A gas cylinder pushes on a robot's arm through an eye with a self-aligning bearing, and a 40 mm pin passes through both. Between the arm and the bearing's inner ring a spacer is needed, 300 a year. From the arm's machined face, the ring's face lies at 45 mm, and 0.2 mm of end play is wanted. The eye itself reaches in toward the arm: a lip of 49 mm bore from 37 to 41 mm, then a chamber 72 mm across up to the bearing. The cylinder's 26 kN goes through the pin and not the spacer, but the self-aligning bearings would let the cylinder roll about its own length, and the spacer must limit that. It must also stay in the eye while the cylinder is swung into place without its pin.

The spacer is a sleeve 44.8 mm long with a 40.2 mm bore, so it slips over the pin and leaves the 0.2 mm of play. The outside is 48 mm. That leaves 0.5 mm all round inside the eye's lip. The lip is some 22 mm from the bearing's middle, so it touches after about 1.3° of roll, and the cylinder can't turn over.

A small collar, 52 mm across and 1.5 mm wide, sits just below the bearing's end. It is larger than the lip's 49 mm bore and lies in the chamber, so the spacer cannot drop out before the pin is in. It therefore has to go in from the bearing's side, before the bearing.

It is turned from tube. I take tempered 42CrMo4 because the lip can rub on it. The bore has a 1 mm chamfer at the bearing's end, where the pin enters.

The model, in build123d:

```python
"""Eye spacer. Z runs along the pin, away from the arm: z = 0 is the end at the bearing, and the end on the arm's face is at z = -44.8."""

from collections import namedtuple
from build123d import *

Bearing = namedtuple("Bearing", "bore outer width")
PITCH = {3: 0.5, 4: 0.7, 5: 0.8, 6: 1, 8: 1.25, 10: 1.5, 12: 1.75, 16: 2, 20: 2.5}
CLEAR = {3: 3.4, 4: 4.5, 5: 5.5, 6: 6.6, 8: 9, 10: 11, 12: 13.5, 16: 17.5, 20: 22}
SINK = {5: 10, 6: 11, 8: 15, 10: 18, 12: 20, 16: 26, 20: 40}
EYE_BEARING = Bearing(40, 80, 28)
BALANCER_LEVEL = 177
CRANK_BOSS = 118
SPACER_D = 48
END_PLAY = 0.2


def chamfered(profile):
    """The points of a half section (radius, z); a third number is the chamfer of that corner."""
    points = []
    for k, corner in enumerate(profile):
        here = Vector(corner[:2])
        if len(corner) == 2:
            points.append(here)
        else:
            points += [here + (Vector(other[:2]) - here).normalized() * corner[2] for other in (profile[k - 1], profile[(k + 1) % len(profile)])]
    return [(round(p.X, 4), round(p.Y, 4)) for p in points]


def turned(profile):
    return Solid.revolve(Face(Wire.make_polygon([(r, 0, z) for r, z in chamfered(profile)])), 360, Axis.Z)


def hole_shape(holes):
    """A tapped hole with its drill's run-out, or a clearance hole with its counterbore."""
    d, depth = holes.d, holes.depth
    if holes.tapped and not holes.through:
        core, floor = (d - PITCH[d]) / 2, -depth - 3 * PITCH[d]
        return turned([(0, floor - 0.6 * core), (core, floor), (core, -depth), (d / 2, -depth), (d / 2, 3), (0, 3)])
    r = d / 2 if holes.tapped else CLEAR[d] / 2
    mouth = [(r, -holes.sink), (SINK[d] / 2, -holes.sink), (SINK[d] / 2, 3)] if holes.sink else [(r, 3)]
    return turned([(0, -depth - 1), (r, -depth - 1), *mouth, (0, 3)])


def drilled(table):
    return [place * hole_shape(holes) for holes in table for place in holes.places]


SPACER_LENGTH, SPACER_R = BALANCER_LEVEL - EYE_BEARING.width / 2 - CRANK_BOSS - END_PLAY, EYE_BEARING.bore / 2 + 0.1
EYE_SPACER = [(SPACER_R, -SPACER_LENGTH, 0.5), (SPACER_D / 2, -SPACER_LENGTH, 0.5), (SPACER_D / 2, -3), (SPACER_D / 2 + 2, -3), (SPACER_D / 2 + 2, -1.5),
              (SPACER_D / 2, -1.5), (SPACER_D / 2, 0), (SPACER_R, 0, 1)]  # its collar keeps it in the eye until the pin is in
section = EYE_SPACER
holes = ()

with BuildPart() as piece:
    with BuildSketch(Plane.XZ):
        Polygon(*chamfered(section), align=None)
    revolve(axis=Axis.Z)
    if holes:
        add(drilled(holes), mode=Mode.SUBTRACT)

result = piece.part
```
